Please design the loose half of a split clamp. Two such clamps, side by side, hold a radio and its bracket on a level tube, 30 mm in outside diameter and painted. The other half belongs to the bracket.

Measured from the tube's axis: the bracket's half is 22 mm wide along the tube, its face stops 0.5 mm above the axis, and it has M4 threads 21 mm to each side, in the middle of the width. The screws come from below, with 9 mm washers.

The radio's antennas reach 380 mm above the tube. A branch that brushes their tips with 10 N tries to turn the bracket, 1.9 N m for each clamp. Take 0.2 for the friction. Rain, sun and vibration. Forty a year.

The clamp holds by friction alone: 1.9 N m on a 15 mm radius, with two halves and two screws, takes 1900/(4 x 0.2 x 15) = 158 N a screw. That is the least that holds, and nylon relaxes under load and lets a screw slacken. So the screws are tightened to 0.5 N m, which gives about 500/(0.2 x 4) = 625 N each, four times as much. Under a 9 mm washer that is about 13 MPa, so nylon can carry it.

I print it in PA12 powder, which makes the curved and stepped shape without a tool and lets the pair be built along with other parts. It is painted black, because bare PA12 turns brittle in the sun. It is 22 mm wide like its partner. The bore is 30 mm and the half-ring 7 mm thick.

The face stops 0.5 mm short of the axis. With the same gap on the other half, the screws squeeze the tube and don't just close the clamp. The ears reach 27 mm out and are 7.5 mm thick under the screws. There the ring's outside is cut away in a 9.6 mm circle round each screw, so that the washers lie flat. The screw holes are 4.5 mm.

CAD program (build123d, mm):

```python
"""Radio cap."""

from functools import cache
from build123d import *

Y = Vector(0, 1, 0)
Z = Vector(0, 0, 1)
BOTH = (-1, 1)
CLEAR = {3: 3.4, 4: 4.5, 5: 5.5, 6: 6.6, 8: 9}  # clearance holes
TUBE = 30
CLAMP_R, CLAMP_EAR, CLAMP_SCREW, CLAMP_GAP, CLAMP_SEAT = 22, 27, 21, 0.5, 8
RADIO_CLAMP = 22


def toward(at, way, across=None):
    """A place whose z axis points along way."""
    return Location(Plane(origin=at, x_dir=across, z_dir=way))


def block(x, y, z, radius=0, mode=Mode.ADD):
    """A block between three pairs of faces, with rounded upright edges."""
    with BuildSketch(Plane.XY.offset(min(z))) as outline:
        with Locations((sum(x) / 2, sum(y) / 2)):
            Rectangle(abs(x[1] - x[0]), abs(y[1] - y[0]))
        if radius:
            fillet(outline.vertices(), radius)
    extrude(outline.sketch, abs(z[1] - z[0]), mode=mode)


def rods(points, way, diameter, length, mode=Mode.ADD):
    with Locations(*[toward(point, way) for point in points]):
        Cylinder(diameter / 2, length, align=(Align.CENTER, Align.CENTER, Align.MIN), mode=mode)


def holes(points, way, diameter, depth):
    rods(points, way, diameter, depth, Mode.SUBTRACT)


def clamp_screws(width):
    return [(s * CLAMP_SCREW, y) for s in BOTH for y in ((-width / 2 + 9, width / 2 - 9) if width > TUBE else (0,))]


def clamp_half(width, way, ears):
    """One half of a split clamp, with ears of that height; the gap between the halves lets the screws squeeze the tube."""
    with BuildPart() as half:
        rods([(0, -width / 2, 0)], Y, 2 * CLAMP_R, width)
        block((-CLAMP_EAR, CLAMP_EAR), (-width / 2, width / 2), (0, way * ears), 3)
        block((-40, 40), (-width, width), (way * CLAMP_GAP, -way * 40), mode=Mode.SUBTRACT)
        holes([(0, -width / 2, 0)], Y, TUBE, width)
        screws = clamp_screws(width)
        if way < 0:
            holes([(*at, 0) for at in screws], -Z, CLEAR[4], ears)
            holes([(*at, -ears) for at in screws], -Z, 9.6, CLAMP_R)
        else:
            holes([(*at, CLAMP_GAP) for at in screws], Z, 5, 10)
    return half.part


@cache
def make_radio_cap():
    return clamp_half(RADIO_CLAMP, -1, CLAMP_SEAT)


result = make_radio_cap()
```
